The painted side skin of a transporter is 3 mm sheet with two wheel openings. Above each opening only about 104 mm of skin is left, and the cut edge is bare. Give the opening a rim that stiffens it and looks finished.

Use the axle as datum. The opening is a half circle of radius 238, then runs straight down to the skin's lower edge, 152.5 below the axle. The wheel's radius is 222.5, and it can rise 10 mm. Frame plates stand behind the skin from 245 mm to each side of the axle. The skin's outer face must stay flat, since the wheel is flush with it. Skin and rim are painted together. We make 80 openings a year.

A strip standing at right angles to the skin stiffens the edge and leaves the outside flat. It is 3 mm DC01, like the skin, so the two weld easily.

The strip is 22 mm wide and about 1,057 long. It is cut by laser and rolled to an inside radius of 238, with straight legs of 152.5 mm. No press tool is needed for 80 a year, as there would be for a flange drawn from the skin itself.

Its inner face lines up with the opening. The wheel therefore keeps the full 15.5 mm of room, and still has 5.5 at the top when it has risen 10. Its outer face reaches 241 from the axle, 4 mm short of the frame plates. It is welded behind the skin before painting.

The part in build123d (millimetres):

```python
"""Arch lip."""

from functools import cache
from build123d import *

BODY_LOW = 70
SKIN = 3
ARCH_R, ARCH_LIP = 238, 22
WHEEL_D = 445
AXLE_HEIGHT = WHEEL_D / 2


def blank(x0, x1, y0, y1, radius=0, mode=Mode.ADD):
    """Sketch feature: a rectangle given by its edges."""
    with Locations(((x0 + x1) / 2, (y0 + y1) / 2)):
        RectangleRounded(abs(x1 - x0), abs(y1 - y0), radius, mode=mode) if radius else Rectangle(abs(x1 - x0), abs(y1 - y0), mode=mode)


def window(x0, x1, y0, y1, radius=0):
    blank(x0, x1, y0, y1, radius, Mode.SUBTRACT)


@cache
def make_arch_lip():
    middle, leg = ARCH_R + SKIN / 2, AXLE_HEIGHT - BODY_LOW
    with BuildPart() as lip:
        with BuildSketch():
            for radius, mode in ((middle + SKIN / 2, Mode.ADD), (middle - SKIN / 2, Mode.SUBTRACT)):
                with Locations((0, -leg)):
                    SlotCenterToCenter(2 * leg, 2 * radius, rotation=90, mode=mode)
            window(-2 * middle, 2 * middle, -leg, -4 * leg)
        extrude(amount=-ARCH_LIP)
    return lip.part


result = make_arch_lip()
```
